At each end of a patrol rover's frame a 20 mm aluminium plate stands upright and carries the shaft that a crossbeam rolls on. Two lengthwise rails of 40 × 40 × 5 mm aluminium tube, 140 mm apart, meet the plate's back, with their tops 55 mm below the shaft's axis. I need a piece that stiffens each of these corners, above the rail.

The worst load is 2.7 kN fore and aft at a wheel hub, 390 mm below the axis and 590 mm to one side. The shaft's flange reaches 44 mm from the axis on the plate's back. At the axis's height the plate has a waist, and ends 66 mm to each side. A steering motor hangs down to 45 mm above the axis, and from 55 mm behind the plate its linkage needs everything higher than 25 mm above the axis. The joint between rail and plate already has a weld bead. It lives outdoors; 120 a year.

The rail alone has to take the blow at its joint with the plate. Its centre is 315 mm above the hub, so each rail bends with 0.43 kN m, 58 MPa, and the sideways lever adds 11.4 kN of pull, 16 MPa. About 74 MPa beside a weld is more than I like for repeated knocks.

A triangle of 6 mm plate on top, 80 mm along the rail and 85 mm up the plate, makes the joint 125 mm deep and brings that down to about 33 MPa at the plate. It reaches 30 mm above the shaft's axis, so the plate is held on both sides of its load. The long edge slopes down to a 6 mm end, which leaves the linkage its room.

Past that end the rail bends alone again, with up to 74 MPa beside the gusset's own weld. Welded 6061-T6 yields at about 115 MPa, so the rail bears the worst blow, but a crack from repeated knocks would start there. The weld must run round that end and be ground smooth.

The gusset's middle stands 55 mm to the side of the shaft's axis. On the rail's middle, at 70 mm, it would overhang the plate's waist. At 55 mm it has about 8 mm for its welds on either side on the plate, between the flange and the plate's edge. But the rail's inner side is at 50 mm, which leaves the weld along it only 2 mm on that side, too little for a 4 mm bead. The gusset must move out to 58 mm, where it has about 5 mm both there and to the plate's edge.

It is cut from 6061-T6, which welds to its neighbours. The inner corner is cut off at 8 mm to clear the rail's own bead, and the two tips are left 6 mm wide so that they don't melt away. There are no bends or holes.

CAD program (build123d, mm):

```python
"""Head gusset."""

from functools import cache
from math import acos, sin, tan
from build123d import *

GUSSET = (80, 85)
GUSSET_T = 6


def closed(bends):
    """A face from corners, each one point or the three points of an arc, with straight lines between them."""
    with BuildSketch() as sketch:
        with BuildLine():
            for here, after in zip(bends, bends[1:] + bends[:1]):
                if len(here) == 3:
                    ThreePointArc(*here)
                if (here[-1] - after[0]).length > 1e-6:
                    Line(here[-1], after[0])
        make_face()
    face = sketch.sketch.face()
    return face if face.normal_at().Z > 0 else -face


def outline(*corners):
    """A polygon through (x, y) or, for a rounded corner, (x, y, radius)."""
    points, bends = [Vector(c[0], c[1]) for c in corners], []
    for k, (point, corner) in enumerate(zip(points, corners)):
        if len(corner) < 3 or not corner[2]:
            bends.append((point,))
            continue
        back, on = (points[k - 1] - point).normalized(), (points[(k + 1) % len(points)] - point).normalized()
        half = acos(back.dot(on)) / 2
        reach, middle = corner[2] / tan(half), (back + on).normalized() * corner[2] * (1 / sin(half) - 1)
        bends.append((point + back * reach, point + middle, point + on * reach))
    return closed(bends)


@cache
def make_head_gusset():
    """x runs along its rail from the head plate, y up from the rail's top, which is 55 below the shaft's axis; its corner clears the rail's weld."""
    length, height = GUSSET
    with BuildPart() as gusset:
        extrude(outline((8, 0), (length, 0), (length, 6), (6, height), (0, height), (0, 8)), GUSSET_T / 2, both=True)
    return gusset.part


result = make_head_gusset()
```
